- Joins a robot's shoulder motor, its reducer and the base on one axis. Datum: that axis and the base's roof.
- Base: bore of 100 mm, six M5 threads on a 124 mm circle.
- Motor, hung below: 50 mm pilot sealed by a 1 mm O-ring, four M5 on a 70 mm circle, shaft 30 mm long.
- Reducer, on top: 85 mm spigot, sixteen M4 threads on a 77 mm circle. The top of its input hub lies 14 mm above its seat and must end flush with the shaft.
- A stop block 32 mm wide stands behind the axis, its near face at 56.5 mm.
- A 4 mm zeroing pin passes 62 mm in front of the axis.
- A lug on the arm sweeps 14 mm over the roof.
- Peak torque 127 N m; grease must stay in.

Three pilots must share one axis, so this is a turned part: 6061 bar, with the drilling done from both faces. The shaft is 30 mm long and the hub's top lies 14 mm above the reducer's seat, which puts that seat 16 mm from the motor's face.

The rim is 137 mm across and 12 mm thick, so it stays 2 mm under the sweeping lug. Its six M5 heads are sunk 5.5 mm for the same reason. Below the rim a spigot enters the base's bore by 6 mm.

The sixteen M4 screws come from below through 10 mm of metal, in counterbores that keep their heads clear of the motor's face. The motor's threads lie midway between them. A 1.4 mm chamfer at the motor's pilot makes room for the O-ring.

A notch 34 mm wide starts 52 mm from the axis. It clears the stop block and leaves the spigot whole. A 5.5 mm hole lets the zeroing pin through.

The model, in FreeCAD:

```python
"""J1 flange."""

import math
import FreeCAD as App
import Part
from FreeCAD import Vector

SHOULDER_RANGE = 132
PITCH = {3: 0.5, 4: 0.7, 5: 0.8, 6: 1, 8: 1.25, 10: 1.5}
CLEAR = {3: 3.4, 4: 4.5, 5: 5.5, 6: 6.6, 8: 9, 10: 11}  # ISO 273
COUNTERBORE = {3: 6.5, 4: 7.5, 5: 9.5, 6: 11, 8: 14.5}
PILOT_PLAY, LEAD_IN = 0.04, 0.5
BASE_BORE = 100
SERVO_60 = dict(side=60, corner=80, flange=6, pilot=50, pilot_h=3, circle=70, screw=5, angles=(45, 135, 225, 315), shaft=14, rotor=30, cap=24, brake=0)
GEAR_25 = dict(outer=110, length=34, spline=85, spline_h=13, teeth=63.5, race=91, flange=4, fixed_circle=77, out_circle=102, screw=4, seal_in=(66, 1.5), seal_out=(87, 1.5))
FIXED_SCREWS = 16
GEAR_PILOT, MOTOR_TO_GEAR = 2, 16
MOTOR_SEAL_CORNER = 1.4
J1_FLANGE_D, J1_FLANGE_T, J1_FLANGE_CIRCLE, J1_FLANGE_SEAT = 137, 12, 124, 6.5
SPLINE_SCREW_GRIP = 10
SHOULDER_STOP = dict(contact=SHOULDER_RANGE + 1, radius=69, block_w=32, pad=(25, 30), pad_z=15, lug_h=28, lug_x=(68, 92, 133), lug_end=24, pin=(10, 30), pin_out=16, pins=[(76, 0), (124, 0)], screws=[(91, 0), (109, 0)])
NOTCH_X, NOTCH_PLAY, NOTCH_R = -52, 2, 3.5  # the J1 flange stays clear of the block
SHOULDER_ZERO = (62, 0)
UP, DOWN = Vector(0, 0, 1), Vector(0, 0, -1)


def polar(radius, angle, centre=(0, 0)):
    return centre[0] + radius * math.cos(math.radians(angle)), centre[1] + radius * math.sin(math.radians(angle))


def bolt_circle(diameter, count, start=0, centre=(0, 0)):
    return [polar(diameter / 2, start + 360 * k / count, centre) for k in range(count)]


def motor_holes(motor, centre=(0, 0)):
    return [polar(motor["circle"] / 2, angle, centre) for angle in motor["angles"]]


def fixed_holes(gear):
    return bolt_circle(gear["fixed_circle"], FIXED_SCREWS, 180 / FIXED_SCREWS)


J1_FLANGE_HOLES = bolt_circle(J1_FLANGE_CIRCLE, 6, 30)


def level(points, z):
    """Places on a face that looks up."""
    return [(Vector(x, y, z), DOWN) for x, y in points]


def under(points, z):
    """Places on a face that looks down."""
    return [(Vector(x, y, z), UP) for x, y in points]


def tapped_hole(place, size, depth):
    """A blind thread at its major diameter, over a core hole that is three pitches deeper."""
    core = Part.makeCylinder((size - PITCH[size]) / 2, depth + 3 * PITCH[size], *place)
    return Part.makeCylinder(size / 2, depth, *place).fuse(core)


def bore(place, diameter, depth, lead_in=LEAD_IN):
    """A flat-bottomed seat with a lead-in at its mouth."""
    mouth = Part.makeCone(diameter / 2 + lead_in, diameter / 2, lead_in, *place)
    return Part.makeCylinder(diameter / 2, depth, *place).fuse(mouth)


def counterbore_hole(place, radius, counterbore_radius, counterbore_depth, depth):
    seat = Part.makeCylinder(counterbore_radius, counterbore_depth, *place)
    return Part.makeCylinder(radius, depth, *place).fuse(seat)


def half_section(points):
    """A closed outline of (radius, z) points, to be revolved about z."""
    # drawn on the -x side, so that the seam falls in the notch
    outline = [Vector(-r, 0, z) for r, z in points]
    return Part.Face(Part.makePolygon(outline + outline[:1]))


def motor_flange(gear, diameter, thickness, spigot):
    """The reducer's seat is z = 0; the motor hangs on the other face."""
    back, half = GEAR_PILOT - thickness, (spigot - PILOT_PLAY) / 2
    flange = half_section([(0, -MOTOR_TO_GEAR), (half - LEAD_IN, -MOTOR_TO_GEAR), (half, LEAD_IN - MOTOR_TO_GEAR), (half, back), (diameter / 2 - LEAD_IN, back), (diameter / 2, back + LEAD_IN),
                           (diameter / 2, GEAR_PILOT - LEAD_IN), (diameter / 2 - LEAD_IN, GEAR_PILOT), (0, GEAR_PILOT)]).revolve(Vector(0, 0, 0), UP, 360)
    for place in level([(0, 0)], GEAR_PILOT):
        flange = flange.cut(bore(place, gear["spline"], GEAR_PILOT))
    for place in under([(0, 0)], -MOTOR_TO_GEAR):
        flange = flange.cut(bore(place, SERVO_60["pilot"], MOTOR_TO_GEAR, MOTOR_SEAL_CORNER))
    for place in under(fixed_holes(gear), -MOTOR_TO_GEAR):
        flange = flange.cut(counterbore_hole(place, CLEAR[gear["screw"]] / 2, COUNTERBORE[gear["screw"]] / 2, MOTOR_TO_GEAR - SPLINE_SCREW_GRIP, MOTOR_TO_GEAR))
    for place in under(motor_holes(SERVO_60), -MOTOR_TO_GEAR):
        flange = flange.cut(tapped_hole(place, 5, 9.5))
    return flange


def flange_notch():
    length, width = J1_FLANGE_D / 2 + NOTCH_X + 4 * NOTCH_R, SHOULDER_STOP["block_w"] + NOTCH_PLAY
    notch = Part.makeBox(length, width, 2 * MOTOR_TO_GEAR, Vector(NOTCH_X - length, -width / 2, -MOTOR_TO_GEAR))
    return notch.makeFillet(NOTCH_R, [e for e in notch.Edges if e.BoundBox.ZLength > MOTOR_TO_GEAR])


flange = motor_flange(GEAR_25, J1_FLANGE_D, J1_FLANGE_T, BASE_BORE)
for place in level(J1_FLANGE_HOLES, GEAR_PILOT):
    flange = flange.cut(counterbore_hole(place, CLEAR[5] / 2, COUNTERBORE[5] / 2, J1_FLANGE_T - J1_FLANGE_SEAT, J1_FLANGE_T))
for place in level([SHOULDER_ZERO], GEAR_PILOT):
    flange = flange.cut(Part.makeCylinder(CLEAR[5] / 2, J1_FLANGE_T, *place))
flange = flange.cut(flange_notch())

result = flange.removeSplitter()
Part.show(result)
```
